- Supports the lower run of an energy chain beside an overhead arm, and the hoses and cable that lead to it.
- Datum: lower outer edge of the arm's tube, at the chain's fixed end. The tube is 80 mm wide with a 5 mm wall, and its underside is free.
- Chain: 70 mm wide and 36 mm high, from 10 to 80 mm outboard of the tube, its underside level with the tube's.
- Its fixed end bracket has two M6 holes 30 mm apart across the chain, centred 45 mm outboard.
- The lower run reaches up to 890 mm forward as the carriage travels; the chain can span short gaps unsupported.
- Two 12 mm hoses and a 10 mm cable come from about 1,000 mm behind.
- Nothing may slip off the outer side. Dusty hall. 60 a year.

One bend makes the tray: a floor and an outer wall. The arm's own side is the inner wall. I fold it from 2 mm galvanised sheet, which needs no paint and stays smooth under a rubbing chain.

The floor is 147 mm wide. It tucks 60 mm under the tube and leaves an 85 mm channel for the 70 mm chain. Its upper face lies on the tube's underside, level with the chain. The wall stands 100 mm above the floor, well over the 36 mm chain, and stiffens the free edge.

At 1,630 mm long, the tray reaches 693 mm forward of the fixed end and 937 mm behind it. With the carriage fully forward, the chain bridges the last 200 mm or so itself.

Five M5 screws, 370 mm apart, go up into threads in the tube's wall. Two 6.6 mm holes take the chain's end bracket.

The part in build123d (millimetres):

```python
"""Chain tray.

The origin lies at the middle of the tray's length, on the wall's outer face and the floor's underside.
X runs backward along the arm, Y from the wall toward the arm, Z up; the brief's datum is at (-121.5, 87, 2).
The constants ending in _X and _Y are the machine's own measures, across the arm and along it.
"""

import math
from build123d import *

ARM_X = 220
TRAY, TRAY_T, TRAY_X, TRAY_Y = (1630, 147, 102), 2, 347, -345
TRAY_SCREWS = (-1100, -730, -360, 10, 380)
COLUMN_Y = -1250
LINK_R = 110
LINK_PITCH, LINKS_ABOVE, LINKS_BELOW = math.pi * LINK_R / 8, 3, 21
LINK_X = 305
LINK_Y = COLUMN_Y - 102
LINK_SCREWS = 30
LINK_MOVING_Y, LINK_FIXED_Y = (LINK_Y + (n - 0.5) * LINK_PITCH for n in (LINKS_ABOVE, LINKS_BELOW))
CLEAR = {4: 4.5, 5: 5.5, 6: 6.6, 8: 9, 10: 11, 12: 13.5, 16: 17.5}  # ISO 273, medium
SIDES = (-1, 1)
CUT = Mode.SUBTRACT


def holes(points, d, z0=-1, z1=30, place=Location()):
    with Locations(*[place * Pos(x, y, (z0 + z1) / 2) for x, y in points]):
        Cylinder(d / 2, abs(z1 - z0), mode=CUT)


def bend_radius(t):
    return 4 if t == 3 else t


def folded(path, t, plane):
    """The section of a sheet whose outside follows path, bent to the left at each right-angled corner."""
    ways = [(Vector(*b) - Vector(*a)).normalized() for a, b in zip(path, path[1:])]
    lefts = [Vector(-way.Y, way.X) * t for way in ways]
    inside = [Vector(*p) + shift for p, shift in zip(path, [lefts[0], *(a + b for a, b in zip(lefts, lefts[1:])), lefts[-1]])]
    with BuildSketch(plane) as sketch:
        with BuildLine():
            Polyline(*path, *inside[::-1], close=True)
        make_face()
        for corners, radius in ((inside, bend_radius(t)), (path, bend_radius(t) + t)):
            fillet([sketch.vertices().sort_by_distance(Vector(*corner))[0] for corner in corners[1:-1]], radius)
    return sketch.sketch


def angle_sheet(length, web, flange, t):
    """A sheet along x whose web lies on z = 0 and whose flange stands at y = 0."""
    extrude(folded([(0, flange), (0, 0), (web, 0)], t, Plane.YZ), length / 2, both=True)


with BuildPart() as tray:
    angle_sheet(*TRAY, TRAY_T)
    holes([(y - TRAY_Y, TRAY_X - ARM_X) for y in TRAY_SCREWS], CLEAR[5])
    holes([(LINK_FIXED_Y - TRAY_Y, TRAY_X - LINK_X + s * LINK_SCREWS / 2) for s in SIDES], CLEAR[6])

result = tray.part
```
